Fingers and dust must be kept from a belt drive at the end of a linear slide. Design the cover, 300 a year. Datum: the mounting plate's face, with y 0, z 0 on the driven shaft; the cover extends away from the plate.

- The plate's outline is y −30 to 117, z ±31, corners cut 2 mm at 45°. The cover should match it flush.
- The second shaft is at y 85 and can shift from 82 to 86.
- The belt's back runs 20.3 mm from the line of the shafts. The driven shaft and its pulley reach 32 mm from the plate.
- Four M5 screw ends stand 2 mm out of the plate, 24.75 mm from the second shaft in y and z, and shift with it. Each also has 0.15 mm of play either way in y and z.
- Fixing from behind the plate: M4 screws at y 47, z ±25.5. Two 4 mm pins stand 5 proud at y 38, z ±25.5.

The cover carries no load, but it needs threads deep inside a narrow rim and a flush outline. At 300 a year I mill it from solid 6061-T6, which needs no mould, and anodise it.

It is 36 deep with 2.5 walls, so the pocket is 33.5 deep and clears the shaft's end by 1.5. The fixing points lie between the pulleys, where the belt runs straight. There the pocket narrows from ±28.5 to ±21.8, which makes two bosses that still clear the belt's back by 1.5. Each has an M4 thread 9 deep and a pin hole of 4.2, whose small play lets the pins align the outline without binding.

The pocket's inside corners are R5.5, so a 10 mm cutter can reach the bottom. At the motor's outermost position the screw ends pass these corners by 0.5 mm, which is the tightest place. The cover can shift 0.1 on its pins and also turn on them, as both stand at y 38, which together bring a corner up to 0.15 nearer its screw. The screw can move 0.2 toward the corner, so 0.15 is left after all the play. Corners of R6.5, for a 12 mm cutter, would pass the screw ends by only 0.1, and the two could overlap by about 0.25. The outer face has a plain 1.5 chamfer and no screws.

The model, in OpenSCAD:

```openscad
// Belt cover. Its rim lies on x = 0.

$fn = 96;
eps = 0.01;

PITCH = 0.7;      // M4
TAP_DRILL = 3.3;  // M4
DRILL_POINT = 140;
DOWEL_DEPTH = 5.5;
CORNER = 2;
BOX_Y = [-30, 117];
BOX_H = 62;
COVER_L = 36;
COVER_CHAMFER = 1.5;
COVER_WALL = 2.5;
COVER_R = 5.5;
COVER_PIN_HOLE = 4.2;
COVER_BOSS_Y = [31, 53];
COVER_BOSS_Z = 21.8;
COVER_BOSS_R = 3;
COVER_SCREW_Y = 47;
COVER_PIN_Y = 38;
COVER_SCREW_Z = 25.5;
COVER_TAP_DEPTH = 9;

// A hole that goes in along -x, flat at the bottom or with the drill's point.
module bore(d, depth, lead_in = 0, point = false) {
    tip = point ? d / 2 / tan(DRILL_POINT / 2) : 0;
    mouth = lead_in > 0 ? [[d / 2 + lead_in, 0], [d / 2, lead_in]] : [];
    rotate([0, -90, 0])
        rotate_extrude()
            polygon(concat(
                [[0, -eps], [d / 2 + lead_in, -eps]],
                mouth,
                [[d / 2, depth], [0, depth + tip]]
            ));
}

function tap_drill_depth(depth) = depth + 3 * PITCH;

module tapped(m, depth) {
    bore(TAP_DRILL, tap_drill_depth(depth), point = true);
    bore(m, depth);
}

module box_outline() {
    y0 = BOX_Y[0];
    y1 = BOX_Y[1];
    z = BOX_H / 2;
    c = CORNER;
    polygon([
        [y0 + c, -z], [y1 - c, -z], [y1, c - z], [y1, z - c],
        [y1 - c, z], [y0 + c, z], [y0, z - c], [y0, c - z]
    ]);
}

// The pocket, waisted by the two bosses for screws and pins.
module cover_room() {
    y0 = BOX_Y[0] + COVER_WALL;
    y1 = BOX_Y[1] - COVER_WALL;
    z = BOX_H / 2 - COVER_WALL;
    b0 = COVER_BOSS_Y[0];
    b1 = COVER_BOSS_Y[1];
    ramp = z - COVER_BOSS_Z;
    lower = [
        [y0, -z], [b0 - ramp, -z],
        [b0, -COVER_BOSS_Z], [b1 - 2, -COVER_BOSS_Z],
        [b1 - 2 + ramp / 2, -z], [y1, -z]
    ];
    upper = [for (i = [len(lower) - 1 : -1 : 0]) [lower[i][0], -lower[i][1]]];
    offset(r = -COVER_BOSS_R) offset(delta = COVER_BOSS_R)
        offset(r = COVER_R) offset(delta = -COVER_R)
            polygon(concat(lower, upper));
}

module cover_body() {
    rotate([90, 0, 90])
        hull() {
            translate([0, 0, COVER_CHAMFER - COVER_L])
                linear_extrude(COVER_L - COVER_CHAMFER)
                    box_outline();
            translate([0, 0, -COVER_L])
                linear_extrude(eps)
                    offset(delta = -COVER_CHAMFER)
                        box_outline();
        }
}

difference() {
    cover_body();

    rotate([90, 0, 90])
        translate([0, 0, COVER_WALL - COVER_L])
            linear_extrude(COVER_L - COVER_WALL + eps)
                cover_room();

    for (s = [-1, 1]) {
        translate([0, COVER_SCREW_Y, s * COVER_SCREW_Z])
            tapped(4, COVER_TAP_DEPTH);
        translate([0, COVER_PIN_Y, s * COVER_SCREW_Z])
            bore(COVER_PIN_HOLE, DOWEL_DEPTH, lead_in = 0.3, point = true);
    }
}
```
